- This is the fixed end stop for the base joint of a robot arm. It stands upright in the base, 141 mm from the joint's axis.
- A hardened Ø12 pin under the turning part swings against it from either side. The pin's tip is 45.5 mm above the base's seat, and the lug that holds it passes at 58.5 mm.
- A polyurethane buffer sleeve, Ø32 outside, goes round the post.
- The seat is on a cast aluminium boss, 44 mm across and 37.5 mm deep, with access from below through a Ø12 hole in its floor.
- The stalled drive pushes with 281 N m. A full-speed overrun brings 128 J.
- The pin's lug bears 7 kN. Neither lug nor boss may be damaged, and the post may be sacrificed.
- A fitter must be able to renew it on site.
- 600 a year.

Something has to give in a fast overrun, and it should be the cheapest piece. So the post is turned from C45 and left soft, with a thin neck on a thick shank.

The neck is Ø14 x 57 mm, which ends 1.5 mm under the passing lug. At a typical 390 MPa, its section modulus of 269 mm³ starts to yield at about 269 x 390 / 46 = 2.3 kN at the pin's tip, close to the stalled drive's 281 / 0.141 = 2.0 kN. Bent fully, at 650 MPa, it passes on 14³/6 x 650 / 46 = 6.5 kN, which is below the lug's 7 kN. The lug's limit is reached at 7000 x 45.5 x 6 / 14³ = 696 MPa, and cold-drawn C45 can be stronger than that. So the bar must be ordered normalised, with a tensile strength of 650 MPa at most.

The shank is Ø25, pressed in 32 mm deep with 0.04 mm of interference. At 6.5 kN it loads the aluminium to roughly 100 MPa. A 1.2 mm radius at the neck's root keeps it bending instead of cracking. The shank's plain end can be knocked out from below. The post is blackened against rust.

CAD program (OpenSCAD, mm):

```openscad
// Stop post, upright: z = 0 is the shank's lower end, and the base's seat is at z = 32.
// Its neck yields at 2.3 kN and bears 6.5 kN when fully bent; the lug that passes over it bears 7 kN on the very tip of its pin.

$fn = 96;

LEAD = 0.5;
PRESS = 0.04;
POST_NECK = 14;
POST_HEIGHT = 57;
POST_SHANK = 25;
POST_SOCKET = 32;
POST_ROOT = 1.2;

shank_r = (POST_SHANK + PRESS) / 2;
neck_r = POST_NECK / 2;
top = POST_SOCKET + POST_HEIGHT;

// The points of a concave quarter round, from the shoulder up to the neck.
function root(r, z, fillet) = [
    for (k = [0 : $fn / 4])
        let (a = 270 - 360 * k / $fn)
        [r + fillet + fillet * cos(a), z + fillet + fillet * sin(a)]
];

module post() {
    rotate_extrude()
        polygon(concat(
            [
                [0, 0],
                [shank_r - LEAD, 0],
                [shank_r, LEAD],
                [shank_r, POST_SOCKET - LEAD],
                [shank_r - LEAD, POST_SOCKET]
            ],
            root(neck_r, POST_SOCKET, POST_ROOT),
            [
                [neck_r, top - LEAD],
                [neck_r - LEAD, top],
                [0, top]
            ]
        ));
}

post();
```
